The live terminal space of a floor-standing 750 V braking resistor needs a floor that carries three M20 x 1.5 cable glands, each hanging 24 mm below it. Measured up from the floor, right from the housing's middle and back from the front panel's inner face, the glands sit at -200, -60 and +200 mm, 66 mm back; the end plates' inner faces are at ±240 mm, each with two holes for M6 screws driven from outside, 50 mm up and 49 and 79 mm back; the terminal rail's face is 104 mm back. Gland mouths must be at least 63 mm up for the cables to bend, live lugs reaching down to 101 mm need 8 mm of air, cooling air must enter along the rail through a gap that stops a 12.5 mm ball, and fitters tighten the glands from the front, in dusty, dripping plant rooms, on 1,000 units a year.

Two limits fix the height. With the plate's top 90 mm up, the gland mouths are at 90 - 1.5 - 24 = 64.5 mm, above the 63 mm asked, and the lowest lug is 11 mm away.

I laser-cut it from 1.5 mm galvanised steel and fold it, since 1,000 a year doesn't call for a die and zinc resists the drips. The end tabs are 50 mm deep, to reach the screws 40 mm below the top. The sheet would hold only one and a half turns of M6, so the tabs have 8.75 mm holes for clinch nuts, which also let the screws go in from outside.

The plate is 96 mm from front to back. It starts 1 mm behind the panel and leaves a 7 mm air gap before the rail, too narrow for the ball. Both long edges have 12 mm lips. The rear one turns down, but the front one turns up, because a lip hanging there would block a spanner from the gland bodies. The gland holes are 20.3 mm, an easy fit on M20.

The model, in build123d:

```python
"""Gland plate. Its outer lip turns up, so that a spanner reaches the glands.

Drawn upside down: z runs down from the top face, 90 mm above the floor, so the outer lip points to -z.
x runs right from the housing's middle, and y forward from the plate's middle, 49 mm behind the front panel's inner face.
"""

from build123d import *

CLINCH_HOLE = {3: 4.25, 6: 8.75}
MEDIUM = 1.5
CLIP = 5
BODY_W = 530
BODY_D = 480
FLANGE = 25
INSIDE_X = BODY_W / 2 - FLANGE
FLOOR_SCREW_H = 50
FLOOR_HOLE_D = (105, 161, 191, 215)
LIP = 12
PLATE_H, PLATE_TAB = 90, 50  # 64 under the glands: a 9 mm cable bends at 6 diameters, a 13 mm one at 4
FLOOR_EDGE, FLOOR_JOINT = BODY_D / 2 - 1, -143  # cool air enters the terminal space between gland plate and rail
PLATE_SPAN, PLATE_SCREW_D = (-FLOOR_EDGE, FLOOR_JOINT), (-FLOOR_HOLE_D[2], -FLOOR_HOLE_D[1])
PLATE_W, PLATE_MID = PLATE_SPAN[1] - PLATE_SPAN[0], sum(PLATE_SPAN) / 2
GLAND_X, GLAND_D = (-200, -60, 200), -174  # power, switch, power; in the plane of the cable lugs
GLAND_HOLE = 20.3
X = Vector(1, 0, 0)
ON_BASE = (Align.CENTER, Align.CENTER, Align.MIN)


def flange(length, leg, t, clip=0, angle=90):
    """A bend and its straight leg, rising from a sheet's edge on the x axis."""
    with BuildPart() as bent:
        with BuildSketch(Plane.XZ):
            Rectangle(length, t, align=(Align.CENTER, Align.MIN))
        revolve(axis=Axis((0, 0, 2 * t), X), revolution_arc=angle)
        with BuildSketch(Pos(Z=2 * t) * Rot(X=angle) * Pos(Z=-2 * t)) as outline:
            Rectangle(length, leg, align=(Align.CENTER, Align.MIN))
            if clip:
                chamfer(outline.vertices().group_by(Axis.Y)[-1], clip)
        extrude(amount=t)
    return bent.part


def tray(length, width, t, ends, sides, away=0):
    """A sheet with four flanges and open corners, by its outside sizes; away is one at +y that turns the other way."""
    flat_l, flat_w = length - 4 * t, width - 4 * t
    with BuildPart() as folded:
        Box(flat_l, flat_w, t, align=ON_BASE)
        with Locations(*[Rot(Z=a) * Pos(Y=flat_l / 2) for a in (90, 270)]):
            add(flange(flat_w, ends - 2 * t, t, CLIP))
        with Locations(Rot(Z=180) * Pos(Y=flat_w / 2)):
            add(flange(flat_l, sides - 2 * t, t, CLIP))
        with Locations(Pos(0, flat_w / 2, t) * Rot(Y=180) if away else Pos(Y=flat_w / 2)):
            add(flange(flat_l, (away or sides) - 2 * t, t, CLIP))
    return folded.part


with BuildPart() as plate:
    add(tray(2 * INSIDE_X, PLATE_W, MEDIUM, PLATE_TAB, LIP, away=LIP))
    with BuildSketch(Plane.YZ):
        with Locations(*[(PLATE_MID - d, PLATE_H - FLOOR_SCREW_H) for d in PLATE_SCREW_D]):
            Circle(CLINCH_HOLE[6] / 2)
    extrude(amount=INSIDE_X, both=True, mode=Mode.SUBTRACT)
    with Locations(*[(x, PLATE_MID - GLAND_D) for x in GLAND_X]):
        Hole(GLAND_HOLE / 2)

result = plate.part
```
